A small tracked robot rests on rollers inside its toothed belts, and I need that roller. Sixty a year.

The belt is 10 mm wide and 2 mm thick over its teeth, which are on both faces. It runs with the roller inside the loop and the floor outside. The roller's axis is 12.15 mm above the floor. The belt shouldn't be bent tighter than on its sprocket, whose pitch diameter is 22.3 mm, and it must not wander off sideways in turns.

The roller turns on a 5 mm axle with two flanged ball bearings, 10 mm outside, 4 wide, flange 11.6 x 0.8. Between the axle's shoulder and its clip there's 14.8 mm. Nothing but the belt may touch the floor. The worst load is 115 N, and there's dry grit about.

Acetal runs quietly against the belt's teeth and needs no finish, and at this number it is quickly turned from bar.

The tread is 20.3 mm across: 10.15 mm plus 2 mm of belt makes the axis height. It also bends the belt to the same pitch diameter as the sprocket.

Flanges 1 mm thick stand 11 mm apart, which gives the belt 0.5 mm on each side. At 22.6 mm across they rise 1.15 mm beside it and stay 0.85 mm off the floor.

The body is 13 mm long. With two 0.8 mm bearing flanges that makes 14.6, and leaves 0.1 mm of play at each end. The bore is 9.95 mm right through, so the bearings press in from both ends with 0.05 mm of interference, more than metal would want because the plastic gives. Tread and bore are cut in one chucking, which keeps them true to each other.

CAD program (FreeCAD, mm):

```python
"""Roller."""

import FreeCAD as App
import Part
from FreeCAD import Vector

EDGE = 0.3  # lead-in chamfer
ACETAL_FIT = 0.05
LARGE_BEARING = (5, 10, 11.6, 4, 0.8)
ROLLER_D = 20.3
ROLLER_FLANGE = 22.6
ROLLER_L = 13


def steps(*rows):
    """Steps of (diameter, from, to), from rows that alternate between a place on the axis and the diameter that follows it."""
    return [(rows[k + 1], rows[k], rows[k + 2]) for k in range(0, len(rows) - 2, 2)]


ROLLER, ROLLER_BORE = steps(0, ROLLER_FLANGE, 1, ROLLER_D, ROLLER_L - 1, ROLLER_FLANGE, ROLLER_L), steps(0, LARGE_BEARING[1] - ACETAL_FIT, ROLLER_L)


def contour(rows, inside=False):
    """The (radius, z) corners of a turned outside or bore, with a lead-in on every standing edge; a step lower than that is a cone."""
    way, points = -1 if inside else 1, []
    for k, (d, z0, z1) in enumerate(rows):
        for z, other, ahead in ((z0, k - 1, 1), (z1, k + 1, -1)):
            step = way * (d - rows[other][0]) / 2 if 0 <= other < len(rows) else 1
            c = min(EDGE, 0.3 * step, 0.3 * (z1 - z0))
            points += [(d / 2 - way * c, z), (d / 2, z + ahead * c)][::ahead] if step >= EDGE else [(d / 2, z + ahead * EDGE * (step > 0))]
    return points


def section(outside, bore):
    """Half the section of a turned piece."""
    points = [Vector(r, 0, z) for r, z in contour(outside) + contour(bore, True)[::-1]]
    return Part.Face(Part.makePolygon(points + points[:1]))


outside = ROLLER
bore = ROLLER_BORE

piece = section(outside, bore).revolve(Vector(0, 0, 0), Vector(0, 0, 1), 360)

result = piece
Part.show(result)
```
